A model truck's differential uses straight-toothed gears throughout. Each of these turns on its own pin, meshes with one of the two sun gears, and with a partner that meshes with the other sun.

Datum: the middle plane between the case's end walls, which are 6.6 mm away on each side.
- Pin: 2 mm steel, held in the walls.
- Suns: 16 teeth, module 0.6, 20 degrees, 10.8 mm over the tips, axis 8.4 mm from the pin. One has its teeth from 2 to 6.45 mm on one side of the plane, the other likewise on the opposite side.
- Partner: the same part turned end for end, its pin 7.2 mm away.
- Load: 73 N at the teeth, in both meshes.
- Grease; shocks on landing.
- Four per truck: 200,000 a year.

The centres fix the size: 7.2 mm between equal partners means 12 teeth of module 0.6.

The teeth must meet one sun, reach past the middle to meet the partner, and miss the other sun. They run from one end to 1.7 mm beyond the middle plane, 0.3 mm short of the wrong sun. The partners then share 3.4 mm. There 73 N bends a tooth with about 73 / (3.4 x 0.6 x 0.245) = 146 MPa, too much for plastic, so I take 42CrMo4, hardened.

The rest of the length is a plain hub, 5.3 mm across. It passes the other sun's tips and the partner's by 0.35 mm, and keeps the gear from sliding along its pin: 12.9 mm in a room of 13.2. The bore is 2.1 mm.

Long, thin-walled and stepped, the piece would be hard to press evenly from powder. Metal injection moulding forms teeth, hub and bore in one shot, and 200,000 a year carry the tool.

The model, in OpenSCAD:

```openscad
// Planet gear.

$fn = 96;

MODULE = 0.6;
BACKLASH = 0.12;
PLANET = 12;
DIFF_ROOM = 6.6;
PLANET_LAP = 1.7;

end = DIFF_ROOM - 0.15;
eps = 0.01;

function polar(r, angle) = r * [cos(angle), sin(angle)];

// Points of the arc from a through b to c, which is less than a half turn.
function arc(a, b, c, steps = 12) =
    let (
        u = b - a,
        v = c - a,
        centre = a + [v.y * (u * u) - u.y * (v * v), u.x * (v * v) - v.x * (u * u)] / (2 * cross(u, v)),
        p = a - centre,
        q = c - centre,
        start = atan2(p.y, p.x),
        sweep = atan2(cross(p, q), p * q)
    )
    [for (i = [0:steps]) centre + polar(norm(p), start + sweep * i / steps)];

// An involute spur gear of 20 degrees, with a tooth on +x.
module teeth(count) {
    pitch = MODULE * count / 2;
    base = pitch * cos(20);
    root = pitch - 1.25 * MODULE;
    tip = pitch + MODULE;

    function roll(r) = tan(acos(base / r)) - acos(base / r) * PI / 180;
    function half(r) =
        ((PI * MODULE - BACKLASH) / 4 / pitch + roll(pitch) - roll(max(r, base))) * 180 / PI;
    function flank_point(r, a, side) = polar(r, a + side * half(r));

    polygon([
        for (k = [0:count - 1])
            let (a = 360 * k / count)
            each concat(
                [flank_point(root, a, -1)],
                arc(flank_point(base, a, -1), flank_point(pitch, a, -1), flank_point(tip, a, -1)),
                arc(flank_point(tip, a, 1), flank_point(pitch, a, 1), flank_point(base, a, 1)),
                [flank_point(root, a, 1)]
            )
    ]);
}

module planet() {
    difference() {
        union() {
            translate([0, 0, -PLANET_LAP])
                linear_extrude(end + PLANET_LAP)
                    teeth(PLANET);
            translate([0, 0, -end])
                cylinder(r = 2.65, h = end - PLANET_LAP + eps);
        }
        translate([0, 0, -end - eps])
            cylinder(d = 2.1, h = 2 * end + 2 * eps);
    }
}

planet();
```
